Two curved covers of a 450 mm round robot meet at an upright seam. Something must hide the seam and its four screws, and come off by hand whenever a cover is removed.
- The groove is 21.4 mm wide with a round top. It runs from 115.2 to 231.4 above the floor, and its bed lies 221 from the robot's axis. Above it the covers meet in a plain 0.4 mm joint, up to 262.
- Below the groove a separate skirt continues the drum. Its top edge is at 115, and its inside 222 from the axis.
- Screw heads on the bed are 5.7 across and 1.65 high, 5.5 to each side of the seam, at heights 134 and 214.
- Behind the bed stands a 3 mm steel upright, its outer face 218.5 from the axis. It has slots 6.8 wide and 5 high at heights 150 and 198, and the bed is notched 7.4 x 7 in front of them and 7.4 x 3.5 at its foot.
- The outside must continue the drum.
- Each robot has four such seams: 4,000 pieces a year.

Removal by hand rules out screws, so the strip snaps into the upright's two slots. That and the quantity point to moulded ABS.

The strip is 20.6 mm wide and 2 thick at its middle, with its face on the drum's radius. Six small feet hold its back 2 mm off the bed, which clears the 1.65 mm screw heads. Two hooks, 6 wide and 1.2 thick, reach behind the steel. Their barbs stand out 0.8 mm and have 45 degree ramps, so a firm pull releases them. In passing the slot a hook bends 0.7 mm over 8.2 mm of length: 1.5 x 1.2 x 0.7 / 8.2² = 1.9% strain. That is near what ABS bears repeatedly, so I would stock spare strips. Sharp corners where the hooks meet the strip would roughly double the strain there, and the hooks would soon crack. So each hook has a 0.6 mm radius at its root on the barb's side, which is the one that stretches.

A notch 1 mm high at the foot takes a fingernail. The gate sits on a small lug behind the lower edge, out of sight.

The strip ends with its groove at 231, so the upper 31 mm of the seam stay in sight. To hide them too, the covers' groove and the strip must both run on to 262, with the bed ending just under the robot's deck, whose underside is at 259, and two more feet near the strip's top. The model below still ends at 231 and has only the six feet.

The part in FreeCAD (millimetres):

```python
"""Seam strip."""

import math

import FreeCAD as App
import Part
from FreeCAD import Vector

PLATE_T = 3
RADIUS, HEIGHT, WALL = 225, 317, 3
SKIRT_TOP = 115
GAP = 0.2  # between the skirt and the covers above it
SHELL_Z = SKIRT_TOP + GAP
STRIP_W, STRIP_TOP, STRIP_T = 20.6, 231, 2
LEDGE_R = 221
LEDGE_T = 2.5
FEED_LUG = (11, 3, 1.8)  # only the second is used here: how far the gate's lug reaches inward from the skirt's inside
HOOK_Z, HOOK_W, HOOK_T, HOOK_BARB, HOOK_NOSE = (150, 198), 6, 1.2, 0.8, 3.2
HOOK_ROOT = 0.6  # radius at a hook's root, on the barb's side, which stretches
HOOK_SLOT = (6.8, 5)
STRIP_FEET_Z = (124, 174, 222)
HOOK_PLAY = 0.1
NAIL_R, NAIL_H = 32, 1  # notch at a strip's foot
STRIP_LUG = (2.6, 1.3)  # takes a strip's gate, inside the skirt: width, thickness
HOOK_FACES = [z + way * (HOOK_SLOT[1] / 2 - HOOK_PLAY) for z, way in zip(HOOK_Z, (-1, 1))]
UPRIGHT_R = LEDGE_R - LEDGE_T
HOOK_CATCH = PLATE_T - UPRIGHT_R - HOOK_PLAY  # foot of the ramp that bears on the slot's inner edge


def arch(width, y, bottom=SHELL_Z):
    """Outline of the strip, seen from outside."""
    spring = STRIP_TOP - width / 2
    nail = math.sqrt(NAIL_R**2 - (NAIL_R - NAIL_H)**2)  # half the notch's width
    left = Part.makePolygon([Vector(-width / 2, y, spring), Vector(-width / 2, y, bottom), Vector(-nail, y, bottom)])
    notch = Part.Arc(Vector(-nail, y, bottom), Vector(0, y, bottom + NAIL_H), Vector(nail, y, bottom)).toShape()
    right = Part.makePolygon([Vector(nail, y, bottom), Vector(width / 2, y, bottom), Vector(width / 2, y, spring)])
    top = Part.Arc(Vector(width / 2, y, spring), Vector(0, y, STRIP_TOP), Vector(-width / 2, y, spring)).toShape()
    return Part.Face(Part.Wire(left.Edges + [notch] + right.Edges + [top]))


def slot(x, y, z, length, width):
    """Upright slot, round at both ends."""
    r, h = width / 2, (length - width) / 2
    return Part.Face(Part.Wire([
        Part.makeLine(Vector(x + r, y, z - h), Vector(x + r, y, z + h)),
        Part.Arc(Vector(x + r, y, z + h), Vector(x, y, z + h + r), Vector(x - r, y, z + h)).toShape(),
        Part.makeLine(Vector(x - r, y, z + h), Vector(x - r, y, z - h)),
        Part.Arc(Vector(x - r, y, z - h), Vector(x, y, z - h - r), Vector(x + r, y, z - h)).toShape(),
    ]))


back, catch = STRIP_T - RADIUS, HOOK_CATCH
roof, tip = SHELL_Z + NAIL_H, WALL - RADIUS + FEED_LUG[1]

strip = arch(STRIP_W, back).extrude(Vector(0, -2 * STRIP_T, 0))
strip = strip.common(Part.makeCylinder(RADIUS, HEIGHT))

# feet that stand on the groove's bed
feet = [slot(way * 7, back, z, 6, 1.2).extrude(Vector(0, -LEDGE_R - back, 0)) for way in (1, -1) for z in STRIP_FEET_Z]

# hooks behind the upright, whose 45 degree ramps let go at a pull
hooks = []
for face, way in zip(HOOK_FACES, (-1, 1)):
    hook = [(back + HOOK_ROOT, 0), (catch, 0), (catch + HOOK_BARB, HOOK_BARB), (catch + HOOK_NOSE, -0.3), (catch + HOOK_NOSE, 0.3 - HOOK_T), (back, -HOOK_T),
            (back - HOOK_ROOT, HOOK_ROOT), (back, HOOK_ROOT)]  # the last two let the root into the strip
    points = [Vector(-HOOK_W / 2, y, face + way * out) for y, out in hook]
    bend = HOOK_ROOT * (1 - math.sqrt(0.5))
    root = Part.Arc(points[-1], Vector(-HOOK_W / 2, back + bend, face + way * bend), points[0]).toShape()
    outline = Part.Wire(Part.makePolygon(points).Edges + [root])
    hooks.append(Part.Face(outline).extrude(Vector(HOOK_W, 0, 0)))

# lug for the gate
profile = [(back, roof), (-LEDGE_R, SHELL_Z), (tip, SHELL_Z), (tip, SHELL_Z + STRIP_LUG[1]), (back, roof + STRIP_LUG[1])]
points = [Vector(-STRIP_LUG[0] / 2, y, z) for y, z in profile]
lug = Part.Face(Part.makePolygon(points + points[:1])).extrude(Vector(STRIP_LUG[0], 0, 0))

result = strip.multiFuse(feet + hooks + [lug]).removeSplitter()
Part.show(result)
```
